An electronic driver for a flywheel motor has to be held inside an open frame, beside the tilting wheel. Positions are x and z in mm from the tilt axis, which runs front to rear.

- Two M3 standoffs end in one upright plane, at (-60, 39) and (-92, 52). The part is screwed to their front.
- The driver weighs 35 g. Its case is 19.5 x 41.5 mm, centred at (-75, 45), and stands 3.5 mm in front of its two ears. The ears have M3 threads 58 mm apart, above and below.
- In front of the standoffs the wheel sweeps to 54 mm from the tilt axis.
- A frame rail fills the corner beyond x = -80 and above z = 80. An end panel stands at x = -100.
- Ten a year; dry room.

The load is only 35 g, so the outline is a matter of what stands round it. A flat plate of 3 mm 5052-H32 is enough, laser-cut and tumbled.

The driver's ears lie against the back of the plate. Its case passes through a 20 x 42 mm window with 0.25 mm to spare on each side and ends 0.5 mm proud of the front. Two 3.4 mm holes, 58 mm apart, take the driver's screws, and two more match the standoffs.

The edge towards the wheel is at x = -55 and slopes back to x = -68 at the bottom. Its nearest corner, rounded, is over 58 mm from the tilt axis, so the wheel passes with more than 4 mm to spare. At the top outer corner a notch at x = -79 and z = 78 goes round the frame rail. The outer edge stops at x = -98, 2 mm short of the panel.

The part in FreeCAD (millimetres):

```python
"""Front cheek, drawn lying on its back: y here is the brief's z, and z here points to the front. The origin is on the tilt axis."""

import FreeCAD as App
import Part
from FreeCAD import Vector

M3 = 3
CLEAR = {M3: 3.4}
SHEET = 3
CHEEK_EDGE = -55
CHEEK_OUTLINE = [(-98, 0, 3), (-68, 0, 6), (CHEEK_EDGE, 20, 6), (CHEEK_EDGE, 82, 6), (-68, 92, 8), (-79, 92, 3), (-79, 78, 2), (-98, 78, 3)]  # x, z, corner
CHEEK_POSTS = [(-60, 39), (-92, 52)]
DRIVER_X, DRIVER_Z, WINDOW_WIDTH, WINDOW_HEIGHT, DRIVER_SCREWS = -75, 45, 20, 42, 58
DRIVER_HOLES = [(DRIVER_X, DRIVER_Z + s * DRIVER_SCREWS / 2) for s in (-1, 1)]


points = [Vector(x, z, 0) for x, z, radius in CHEEK_OUTLINE]
cheek = Part.Face(Part.makePolygon(points + points[:1])).extrude(Vector(0, 0, SHEET))
for x, z, radius in CHEEK_OUTLINE:
    middle = Vector(x, z, SHEET / 2)
    cheek = cheek.makeFillet(radius, [e for e in cheek.Edges if e.CenterOfMass.distanceToPoint(middle) < 0.001])

window = Part.makeBox(WINDOW_WIDTH, WINDOW_HEIGHT, SHEET, Vector(DRIVER_X - WINDOW_WIDTH / 2, DRIVER_Z - WINDOW_HEIGHT / 2, 0))
window = window.makeFillet(1.5, [e for e in window.Edges if e.BoundBox.ZLength > SHEET / 2])
holes = [Part.makeCylinder(CLEAR[M3] / 2, SHEET, Vector(x, z, 0)) for x, z in CHEEK_POSTS + DRIVER_HOLES]
cheek = cheek.cut([window] + holes)

result = cheek
Part.show(result)
```
